Wanted: the shaft that joins a servo's safety coupling to a robot's arm. Distances run outward along the axis from the coupling's outer face.

- Coupling: 10 mm bore, 12 mm deep, with a radial M4 set screw 5.5 mm inside that face.
- Bearings: 6802 (15 x 24 x 5), at 19 to 24 mm and 39 to 44 mm; inner rings 17.9 mm outside. They are pressed on from both ends.
- Arm hub: 12 mm bore, 14.5 mm long, starting at 48 mm. It is driven by a 4 x 4 x 10 key and clamped by an end washer with an M4 screw. The key lies on the set screw's side, a quarter turn round from the arm.
- Torque: 1.8 N m, where the coupling lets go.
- Bending: 18 N m, when a visitor pulls the arm outward.
- The arm must not work loose or develop play. Indoors, 100 a year.

Bending rules here, not torque. The weakest place is the 12 mm hub seat: 18,100 / (π x 12³ / 32) = 107 MPa as a solid round. The keyway lies on the neutral axis of an outward pull, so it and the M4 hole still leave 993 of 1,018 mm⁴, and the stress rises only to 18,100 x 6 / 993 = 109 MPa. Type 303 stainless yields at about 240 MPa, turns well and needs no coating on its fits.

The shaft is 73 mm long and thickest in the middle. A 17.5 mm collar, 15 mm long, sets the bearings apart and touches only their inner rings. Each 15 mm seat is ground to k6. Toward the coupling the shaft drops to 14 mm, so that bearing slides freely until it reaches its seat.

The hub seat is 14 mm long, 0.5 less than the hub, so the end washer clamps the hub and not the shaft. Its M4 thread is 12 mm deep. A flat under the coupling's set screw stops it slipping, and lies on the same side as the keyway.

CAD program (CadQuery, mm):

```python
"""Shoulder shaft. z = 0 is its end in the coupling, 11 mm inside the coupling's outer face; z runs outward to the arm."""

import cadquery as cq

LEAD_IN = 0.5
TAP_DRILL, TAP_RUN = {3: 2.5, 4: 3.3, 5: 4.2, 6: 5}, 3  # core holes, and how far they run past a blind thread
SHAFT_FLAT_AT = 4.2
SHAFT_FLAT_LENGTH = 10
SHAFT_KEY = 10
SHAFT_STEPS = ((9.98, 11), (14, 28), (15.005, 35), (17.5, 50), (15.005, 59), (11.98, 73))  # diameter, and where it ends; only the 15 mm seats are k6
HUB_BORE = 12
SHAFT_TAP = 12
SHAFT_LENGTH = SHAFT_STEPS[-1][1]
KEY_AT = (SHAFT_STEPS[-2][1] + SHAFT_LENGTH) / 2 + 0.5
KEYWAYS = {10: (3, 1.8, 1.4), 12: (4, 2.5, 1.8)}  # DIN 6885: width, depth in the shaft, depth in the hub


def shaft_line():
    """Half the shaft's section as radius and height, with a lead-in where each seat begins."""
    line, start = [], 0
    thickest = max(SHAFT_STEPS)[1]
    for d, end in SHAFT_STEPS:
        r = d / 2
        if end < thickest:
            shoulder_left = not line or r - line[-1][0] > 1.1 * LEAD_IN
            line += [(r - LEAD_IN, start)] * shoulder_left + [(r, start + LEAD_IN), (r, end)]
        elif end > thickest:
            line += [(r, start), (r, end - LEAD_IN), (r - LEAD_IN, end)]
        else:
            line += [(r, start), (r, end)]
        start = end
    return line


width, depth, _ = KEYWAYS[HUB_BORE]
flat = (
    cq.Workplane("XZ")
    .workplane(offset=SHAFT_FLAT_AT)
    .center(0, SHAFT_FLAT_LENGTH / 2)
    .rect(10, SHAFT_FLAT_LENGTH)
    .extrude(2)
)
keyway = (
    cq.Workplane("XZ")
    .workplane(offset=HUB_BORE / 2 - depth)
    .center(0, KEY_AT)
    .slot2D(SHAFT_KEY, width, 90)
    .extrude(depth)
)
shaft = (
    cq.Workplane("XZ")
    .polyline([(0, SHAFT_LENGTH), (0, 0), *shaft_line()])
    .close()
    .revolve(360, (0, 0, 0), (0, 1, 0))
    .cut(flat)
    .cut(keyway)
)
tap = (
    cq.Workplane("XY", origin=(0, 0, SHAFT_LENGTH))
    .circle(4 / 2)
    .extrude(-SHAFT_TAP)
    .union(
        cq.Workplane("XY", origin=(0, 0, SHAFT_LENGTH))
        .circle(TAP_DRILL[4] / 2)
        .extrude(-(SHAFT_TAP + TAP_RUN))
    )
)

result = shaft.cut(tap)
```
